Two crossed levers of a pair of hoof nippers need a pivot that holds one lever fast and lets the other swing freely.

Heights are from the plane where the levers meet, z = 0:

- Turning lever: z = 0 to 9, hardened bore 9.5 mm.
- Fixed lever: z = 0 to −9, bore 7.5 mm.
- Both bores have 0.5 mm chamfers at each end.
- The flat of each lever's outer face ends 8.8 mm from the axis at its nearest point, and nothing may stand more than 6 mm above either face.
- Play of the turning lever: 0.03 to 0.1 mm, both across the bore and along the axis, whatever the fitter does.
- Load: 5.5 kN across the axis, passing from one lever to the other at z = 0.
- Wear should fall on this piece rather than on the levers, and a worn one must be removable in a workshop.
- Wet, dirty use with occasional oiling; 20,000 a year.

The play must not depend on the fitter, so I use a shouldered rivet. The shoulder seats on the fixed lever at z = 0, and the journal reaches to 9.06 mm, which leaves 0.06 mm over the turning boss when the tail is set.

The journal is 9.46 mm, for 0.04 mm of play. The stem is 7.52 mm, a light press fit. At 5.5 kN its 44.4 mm² carries 124 MPa of shear and, on an estimated 3 mm lever, 400 MPa of bending; cold-worked 304 yields near 600.

It is cold headed from type 304 stainless wire and left unannealed: it resists rust, keeps its cold-worked strength, and is softer than the hardened bore, so it wears first. It can be drilled out. The journal is ground, and a groove 1.5 mm wide holds oil.

The made head is 17.5 mm across and 3.5 mm high. The tail has a 4 mm hollow, so it spins over at low force into a head 11 mm across and 3 mm high. Its 0.5 mm root radii sit in the bores' chamfers.

The model, in FreeCAD:

```python
"""Rivet. As set: made head, journal, shoulder, stem and spun head."""

import FreeCAD as App
import Part
from FreeCAD import Vector

cheek = 9  # half the thickness of the joint
bore_d = 9.5
fixed_bore_d = 7.5
head_d, head_h = 17.5, 3.5
head_r, rim_r = 2, 0.5  # the crown's radius, and that of the other corners and roots
journal_d = bore_d - 0.04  # ground, and softer than the bore, so that the rivet wears first
end_play = 0.06  # the journal is this much longer than the ground boss is thick
seat_z = cheek + end_play
groove_d, groove_w = bore_d - 0.5, 1.5  # holds the oil
stem_d = fixed_bore_d + 0.02  # pressed into the fixed half
set_d, set_h, set_r = 11, 3, 1.5  # the head spun from the tail
hollow_d, hollow_z = 4, 1 - cheek  # the tail is hollow, so it sets with little force

top, bottom = seat_z + head_h, -cheek - set_h

# corners of the half section: x, z, corner radius
corners = [
    # made head
    (0, top, 0),
    (head_d / 2, top, head_r),
    (head_d / 2, seat_z, rim_r),
    (journal_d / 2, seat_z, rim_r),
    # journal and its groove
    (journal_d / 2, (seat_z + groove_w) / 2, 0),
    (groove_d / 2, (seat_z + groove_w) / 2, 0),
    (groove_d / 2, (seat_z - groove_w) / 2, 0),
    (journal_d / 2, (seat_z - groove_w) / 2, 0),
    (journal_d / 2, 0, 0),
    # shoulder and stem
    (stem_d / 2, 0, rim_r),
    (stem_d / 2, -cheek, 0),
    # spun head
    (set_d / 2, -cheek, rim_r),
    (set_d / 2, bottom, set_r),
    (hollow_d / 2, bottom, set_r),
    # hollow
    (hollow_d / 2, hollow_z, rim_r),
    (0, hollow_z, 0),
]

points = [Vector(x, 0, z) for x, z, r in corners]
edges = []
last = points[-1]
for i, corner in enumerate(points):
    r = corners[i][2]
    before, after = points[i - 1], points[(i + 1) % len(points)]
    start = corner + (before - corner).normalize() * r
    edges.append(Part.LineSegment(last, start).toShape())
    last = start
    if r:
        end = corner + (after - corner).normalize() * r
        center = start + end - corner
        middle = center + (corner - center).normalize() * r
        edges.append(Part.Arc(start, middle, end).toShape())
        last = end

rivet = Part.Face(Part.Wire(edges)).revolve(Vector(0, 0, 0), Vector(0, 0, 1), 360)

result = rivet
Part.show(result)
```
